Between a greased wrist reducer and the motor behind it we need a part that centres one on the other, carries the motor's front bearing and keeps the grease out of the windings. The reducer's back face is the datum: it has a recess 24 mm across and 2.3 mm deep, with an O-ring groove round it from 25.8 to 29.6 mm. The motor housing butts against the same face, and its mouth is 33.5 mm across and 7 mm deep. The bearing is 10 × 19 × 5 mm, and a shaft seal 19 mm outside and 4 mm wide sits on its reducer side. The end windings start 9 mm behind the datum and need 2 mm of air. Five a year.

Three fits decide whether the motor runs true to the reducer: the spigot, the rim and the bearing's bore. I make them on one ring and turn them in one chucking, so they share an axis.

The spigot is 23.98 mm and enters the recess by 2 mm. The rim is 33.48 mm and fills the housing's mouth; its flat front face also covers the O-ring groove. It ends 7 mm behind the datum, which leaves the windings their 2 mm of air.

One plain bore of 19.02 mm runs right through. Its 9 mm length is just the bearing's 5 plus the seal's 4. The bearing is bonded and the seal pressed in, so the bore needs no shoulder and can be finished in a single pass. The wall at the spigot is still 2.5 mm. Aluminium is enough for a light rotor and quick to turn.

The part in FreeCAD (millimetres):

```python
"""Turn end shield. z = 0 is the reducer's output face; its back face, the brief's datum, is z = -20, and the motor lies toward -z."""

import math
import FreeCAD as App
import Part
from FreeCAD import Vector

LEAD = 0.5

BEARINGS = {6800: (10, 19, 5)}
length = 20
recess = 24  # the pilot for a motor on its back
stator = 32
seal = 4
front = 6800
SPIGOT = 2
CLOSE_FIT = 0.02


def chamfered(profile):
    """A lathe profile's corners (r, z); a third number is a chamfer there."""
    out = []
    for before, here, after in zip(profile[-1:] + profile, profile, profile[1:] + profile[:1]):
        toward = lambda p: tuple(h + (q - h) * here[2] / math.dist(p[:2], here[:2]) for h, q in zip(here[:2], p))
        out += [toward(before), toward(after)] if len(here) > 2 else [here]
    return out


def revolved(profile):
    """Revolves a lathe profile about the z axis."""
    points = [Vector(r, 0, z) for r, z in chamfered(profile)]
    face = Part.Face(Part.makePolygon(points + points[:1]))
    return face.revolve(Vector(0, 0, 0), Vector(0, 0, 1), 360)


back = -length
bearing = SPIGOT - length - seal - BEARINGS[front][2]
bore = (BEARINGS[front][1] + CLOSE_FIT) / 2
spigot = (recess - CLOSE_FIT) / 2
rim = (stator + 1.5 - CLOSE_FIT) / 2

shield = revolved([
    (bore, back + SPIGOT, LEAD),
    (spigot, back + SPIGOT, LEAD),
    (spigot, back),
    (rim, back),
    (rim, bearing, 0.2),
    (bore, bearing, LEAD),
])

result = shield
Part.show(result)
```
